A drone's 4.1 kg battery slides into an open-topped cage, and this is the cage's rear wall. It closes a folded aluminium tray, 177 mm wide inside, from height 1.5 to 247 above the tray's underside. A bracket on the frame lies behind it, with M4 threads at (±46, 162) and (±23, 139) and a 10 mm latch body that comes through at (0, 148). A support under the tray carries the weight, so the cage must be able to settle up or down by 1 mm before it is fixed. Keep it light and let the pack breathe; 200 a year, outdoors.

The wall only ties the tray together and keeps the battery upright, so flat 1.5 mm sheet is enough. I choose 5052 because it welds well to the aluminium tray and stands up to weather once it is powder coated. Laser cutting gives every opening in one pass with no tool to pay for.

The four screw holes are upright slots, 4.5 mm wide with 2 mm between end centres. They let the cage sit down on its support before the screws are tightened, so the screws don't carry the weight. The latch's opening is 11 mm wide and has the same travel. A 160 × 53 mm window at the top and fourteen six-sided holes of 22 mm lower down save mass and let air reach the pack. The zone in front of the bracket stays solid between its fixings.

CAD program (CadQuery, mm):

```python
"""Cage back. Here z counts from the ground: the tray's underside, from which the brief counts, is at z = 458 (CAGE_Z)."""

import math

import cadquery as cq

ARM_Z = 674
CLEAR = {3: 3.4, 4: 4.5, 5: 5.5, 6: 6.6}
ROOT_BOTTOM = -37
PLATE_THICK = 2.5
FLOOR_Z = ARM_Z + ROOT_BOTTOM
CAGE_WIDTH = 180
CAGE_Z = 458
CAGE_TOP = 705
CAGE_SHEET = 1.5
WINDOW_WIDTH, WINDOW_Z = 160, (646, 699)
HEX_FLATS, HEX_PITCH, HEX_TOP, HEX_ROWS = 22, 46, 620, 7
BRACKET_LEG = 50
LATCH_Z = 606
CAGE_SETTING = 2
SIDES = (-1, 1)
UNDER_Z = FLOOR_Z - PLATE_THICK
BRACKET_SCREWS = [(s * HEX_PITCH / (row + 1), HEX_TOP - row * HEX_PITCH / 2) for row in (0, 1) for s in SIDES]  # behind holes of the cage's front
FRONT_HEXES = [((k - (2 + row % 2) / 2) * HEX_PITCH, HEX_TOP - row * HEX_PITCH / 2) for row in range(HEX_ROWS) for k in range(3 + row % 2)]
BACK_HEXES = [(x, z) for x, z in FRONT_HEXES if z < UNDER_Z - BRACKET_LEG - HEX_FLATS / 2]

window = (
    cq.Workplane("XZ")
    .moveTo(0, sum(WINDOW_Z) / 2)
    .rect(WINDOW_WIDTH, WINDOW_Z[1] - WINDOW_Z[0])
    .extrude(CAGE_SHEET)
    .edges("|Y")
    .fillet(2)
)

back = (
    cq.Workplane("XZ")
    .moveTo(0, (CAGE_Z + CAGE_SHEET + CAGE_TOP) / 2)
    .rect(CAGE_WIDTH - 2 * CAGE_SHEET, CAGE_TOP - CAGE_Z - CAGE_SHEET)
    .extrude(CAGE_SHEET)
    .cut(window)
    .pushPoints(BACK_HEXES)
    .polygon(6, HEX_FLATS / math.cos(math.pi / 6))
    .cutBlind(CAGE_SHEET)
    .pushPoints(BRACKET_SCREWS)  # slots let the cage settle on its saddle
    .slot2D(CAGE_SETTING + CLEAR[4], CLEAR[4], 90)
    .cutBlind(CAGE_SHEET)
    .pushPoints([(0, LATCH_Z)])
    .slot2D(CAGE_SETTING + 11, 11, 90)
    .cutBlind(CAGE_SHEET)
)

result = back
```
